A mower's rear equipment box holds the track gearboxes. This piece ties the box's side to the frame leg and track beam beside it. Heights are from the floor, widths from the machine's middle plane.

- Box side: flat steel, outer face at 440 mm, from 135 to 475 mm high.
- Track beam: its end shows a 4 mm wall from 492 to 496 mm, between 137 and 192 mm high.
- Frame leg: 40 mm square, centred at 506 mm where it stands on the beam at 192 mm, leaning 25 degrees inward as it rises. Its rear face is flush with the beam's end.
- Loads: 1.5 kN vertical, and 1 kN fore and aft from the drive's peak torque.
- Permanent joint, wet and muddy. 600 a year.

Leg and beam end share one plane, so a flat plate can lie across both and butt on the box's side. It is laser-cut from 8 mm S235 and welded.

The fore-and-aft load sets the thickness, because it bends the plate across its weak direction. Over the 52 mm gap it gives 52 N m. At the 85 mm high outer edge that is 57 MPa. A 4 mm plate would have four times as much, close to yield. The vertical load adds only about 8 MPa.

The plate runs from 145 to 310 mm high along the box, for a long weld. Its outer edge passes the beam's wall by 3 mm, so the wall's full thickness is covered. Above 230 mm it slopes with the leg and leaves over 10 mm of the leg's face free for a fillet weld.

The part in CadQuery (millimetres):

```python
"""Drive gusset. Ties the box's side plate to the rear upright and the track beam."""

import cadquery as cq

TRACK_Y = 560
FORK_GAP = 128
GUSSET_T = 8
BOX_Y = 440

wall = TRACK_Y - FORK_GAP / 2
gusset = (
    cq.Workplane("YZ")
    .polyline([(BOX_Y, 145), (wall + 3, 145), (wall + 3, 230), (BOX_Y + 20, 310), (BOX_Y, 310)])
    .close()
    .extrude(GUSSET_T / 2, both=True)
)
for y, z, radius in [(wall + 3, 145, 3), (wall + 3, 230, 10), (BOX_Y + 20, 310, 5)]:
    gusset = gusset.edges("|X").edges(cq.selectors.NearestToPointSelector((0, y, z))).fillet(radius)

result = gusset
```
